A pool cleaner's handle is a hollow U-shaped shell, open underneath. It needs a floor that fingers can pull on. Heights are from the wheel axis; y is rearward from it, in mm.

- The shell's lower edge is at z 79, with a 2.5 wall. Its bar is 24 wide, from y 84 to 108. Its arms run forward to y 3 and lie on the lid's shoulders at z 79.
- Inside, the shell has ribs across the bar with lower edges at z 90, each with a gap from y 91 to 98 that lets the air through, and screw bosses that end at z 85 at (±36, 96) and at z 81.5 at (±101, 14) and (±101, 38). Screws from under the lid enter the arm bosses.
- One hand lifts with 80 N.
- Air enters each arm through its front end, at x 93 to 110, and must reach the bar, where it leaves by three slots in the shell's back wall, at z 92.5 to 96.
- The handle must fill and drain by itself.
- Sun and pool water. The underside must be smooth to hold. 30,000 a year.

Fingers press upward on this part, so it should push against the handle rather than hang on screws. I make it a tray whose rim rises 11 mm inside the shell, with 0.15 mm of clearance, and bears on the handle's ribs at z 90.

The floor is 2.5 mm thick. With 80 N spread over 80 mm of a 15 mm span, it sees about 2 MPa.

In the arms the floor lies between the lid and the handle's bosses, so the lid's own screws clamp it through plain holes. Only the bar needs two screws more. Their heads sink into wells, clear of the fingers.

The rim is left out at the front of each arm, where the air comes in. Three 4 mm holes under the bar let water in and out. It is moulded in ASA, which stands the sun, like the shell and the lid, with 1° of draft on the rim.

CAD program (CadQuery, mm):

```python
"""Handle base."""

import math
import cadquery as cq

WALL = 2.5
CLEAR_D = 3.8
WELL_D = 7.4
HANDLE_Z = 79
HANDLE_SEAM_Y = 3
HANDLE_OUTSIDE = [(115.8, 68, 22), (72, 108, 24)]
HANDLE_INSIDE = [(58, 84, 8), (85, 53, 8)]
HANDLE_ROOT_X = 87.5
ARM_SCREWS = [(side * 101, y) for side in (-1, 1) for y in (14, 38)]
BAR_SCREWS, BAR_SCREW_Z = [(-36, 96), (36, 96)], 82.5
HANDLE_RIB_Z = 90
HANDLE_DRAIN_XS = (-65, 0, 65)
AIR_WAY_X = (93, 110)


def tan(angle):
    return math.tan(math.radians(angle))


def mirrored(corners):
    """A half outline on the +x side, completed by its mirror image."""
    return [*corners, *[(-x, *rest) for x, *rest in reversed(corners)]]


def rectangle(u0, u1, v0, v1):
    return [(u0, v0), (u1, v0), (u1, v1), (u0, v1)]


def outline(corners, z, inset=0):
    """A wire through counterclockwise corners (u, v) or (u, v, fillet radius), offset inward by inset."""
    points = [cq.Vector(*corner[:2]) for corner in corners]
    runs = []
    for before, point, after, corner in zip(points[-1:] + points, points, points[1:] + points[:1], corners):
        into, out = (point - before).normalized(), (after - point).normalized()
        point = point + cq.Vector(0, 0, 1).cross(into + out) * (inset / (1 + into.dot(out)))
        if len(corner) < 3:
            runs.append([point])
            continue
        radius = corner[2] - math.copysign(1, into.cross(out).z) * inset
        half = into.getAngle(out) / 2
        reach = radius * math.tan(half)
        middle = point + (out - into).normalized() * (radius * (1 / math.cos(half) - 1))
        runs.append([point - into * reach, middle, point + out * reach])
    start = runs[0][0]
    path = cq.Workplane("XY", origin=(0, 0, z)).moveTo(start.x, start.y)
    for i, run in enumerate(runs):
        if i:
            path = path.lineTo(run[0].x, run[0].y)
        if len(run) == 3:
            path = path.threePointArc((run[1].x, run[1].y), (run[2].x, run[2].y))
    return path.close().val()


def drafted(corners, z, height, draft, inset=0):
    """An outline extruded by height; it narrows on the way by draft, or widens if that is negative."""
    sections = [outline(corners, z, inset), outline(corners, z + height, inset + height * tan(draft))]
    return cq.Workplane(obj=cq.Solid.makeLoft(sections, True))


def posts(points, start, end, diameter, draft):
    """Round posts of that diameter at start, narrowing toward end by draft."""
    height = abs(end - start)
    cone = cq.Solid.makeCone(
        diameter / 2,
        diameter / 2 - height * tan(draft),
        height,
        dir=cq.Vector(0, 0, math.copysign(1, end - start)),
    )
    return cq.Workplane("XY", origin=(0, 0, start)).pushPoints(points).eachpoint(cone, True)


def handle_plan(front):
    """The handle seen from above, with its arms ending at y = front."""
    arm = [*HANDLE_INSIDE, (HANDLE_ROOT_X, front), (HANDLE_OUTSIDE[0][0], front), *HANDLE_OUTSIDE]
    return mirrored(arm)


def make_handle_base():
    """A tray that closes the handle from below; its rim bears on the handle's ribs, and its drains let the handle flood."""
    plan, drains = handle_plan(HANDLE_SEAM_Y), [(x, BAR_SCREWS[0][1]) for x in HANDLE_DRAIN_XS]
    height = HANDLE_RIB_Z - HANDLE_Z
    gap = drafted(
        rectangle(*AIR_WAY_X, HANDLE_SEAM_Y, HANDLE_SEAM_Y + 3 * WALL), HANDLE_Z + WALL, height, -1
    )
    return (
        drafted(plan, HANDLE_Z, height, 1, WALL + 0.15)
        .cut(drafted(plan, HANDLE_Z + WALL, height, -1, WALL + 2))
        .cut(gap)
        .cut(gap.mirror("YZ"))
        .union(posts(BAR_SCREWS, HANDLE_Z + 1, BAR_SCREW_Z + WALL, WELL_D + 4.6, 1))
        .cut(posts(BAR_SCREWS, BAR_SCREW_Z, HANDLE_Z - 1, WELL_D, -1))
        .cut(posts(BAR_SCREWS + ARM_SCREWS + drains, BAR_SCREW_Z + 5, HANDLE_Z - 1, CLEAR_D, -1))
    )


result = make_handle_base()
```
